A small servo tilts a drone's camera through a pair of gears. This is the gear on the camera.

- Pinion: nylon (PA6), 18 teeth, module 0.5, 20° pressure angle, 1.3 mm wide. Its axis is 12 mm behind the tilt axis.
- Tilt: 90°, from level to straight down.
- Seat on the camera: a 4.0 mm axle, and a 1.5 mm peg 4.2 mm below it when the camera is level.
- Room along the axle: 1.7 mm, between the camera's side and a fixed cheek.
- Torque at the camera: 33 mN·m if the servo stalls.
- The picture must not wobble, so the gear may have no play on its seat.
- No lubrication after assembly; dust is likely.

A centre distance of 12 mm with an 18-tooth pinion of module 0.5 calls for a 30-tooth gear, with a 7.5 mm pitch radius. Only part of it ever meshes. Eleven teeth span 132°, which covers the 90° of tilt with 18° to spare at level and 24° at straight down.

Acetal runs dry against the pinion and moulds to fine teeth. At stall a tooth carries 33 / 7.5 = 4.4 N, or about 19 MPa at its root over the 1.3 mm width, which acetal stands.

The bore is 3.9 mm on the 4.0 mm axle and the peg hole 1.45 on 1.5, so both are pressed and nothing rocks. Chamfers of 0.3 mm lead them on. The teeth are thinned by 0.08 mm so that they can't bind.

In the 1.7 mm gap, the 1.3 mm width leaves 0.2 mm on each side.

The model, in CadQuery:

```python
"""Tilt sector. The tilt axis is z, and z = 0 is the face toward the camera. With the camera level, x points back to the pinion and y points up."""

import math
import cadquery as cq

AXLE_D = 4
KEY_D = 1.5
KEY_Z = -4.2
MODULE = 0.5
SECTOR_TEETH = 30
GEAR_WIDE = 1.3
GEAR_PRESS, KEY_PRESS, LEAD_IN = 0.1, 0.05, 0.3  # both gears are pressed on, so that only their teeth have backlash


def polar(r, angle):
    return (r * math.cos(math.radians(angle)), r * math.sin(math.radians(angle)))


def gear_outline(teeth, first, last):
    """Involute teeth of 20 degrees, from number first to last, as a sector; tooth 0 points along x."""
    pitch = MODULE * teeth / 2
    base, tip, root = pitch * math.cos(math.radians(20)), pitch + MODULE, pitch - 1.25 * MODULE
    involute = lambda r: math.degrees(math.tan(math.acos(base / r)) - math.acos(base / r))
    half = lambda r: math.degrees((math.pi * MODULE / 4 - 0.04) / pitch) + involute(pitch) - involute(max(r, base))
    start = max(base, root + 0.1)
    foot = half(start)

    angle = 360 / teeth * (first - 0.5)
    end = 360 / teeth * (last + 0.5)
    sketch = cq.Workplane("XY").lineTo(*polar(root, angle))
    for at in (360 / teeth * k for k in range(first, last + 1)):
        sketch = (
            sketch
            .threePointArc(polar(root, (angle + at - foot) / 2), polar(root, at - foot))
            .lineTo(*polar(start, at - foot))
            .threePointArc(polar(pitch, at - half(pitch)), polar(tip, at - half(tip)))
            .lineTo(*polar(tip, at + half(tip)))
            .threePointArc(polar(pitch, at + half(pitch)), polar(start, at + foot))
            .lineTo(*polar(root, at + foot))
        )
        angle = at + foot
    return sketch.threePointArc(polar(root, (angle + end) / 2), polar(root, end)).close()


hub = cq.Workplane("XY").circle((AXLE_D + 2.4) / 2).extrude(GEAR_WIDE)
holes = (
    cq.Workplane("XY")
    .circle((AXLE_D - GEAR_PRESS) / 2)
    .moveTo(0, KEY_Z)
    .circle((KEY_D - KEY_PRESS) / 2)
    .extrude(GEAR_WIDE)
)
part = gear_outline(SECTOR_TEETH, -9, 1).extrude(GEAR_WIDE).union(hub).cut(holes)

# The edges of the holes in the lowest face, where the shafts enter
result = (
    part.faces("<Z")
    .edges("%CIRCLE")
    .filter(lambda e: e.radius() < AXLE_D / 2)
    .chamfer(LEAD_IN)
)
```
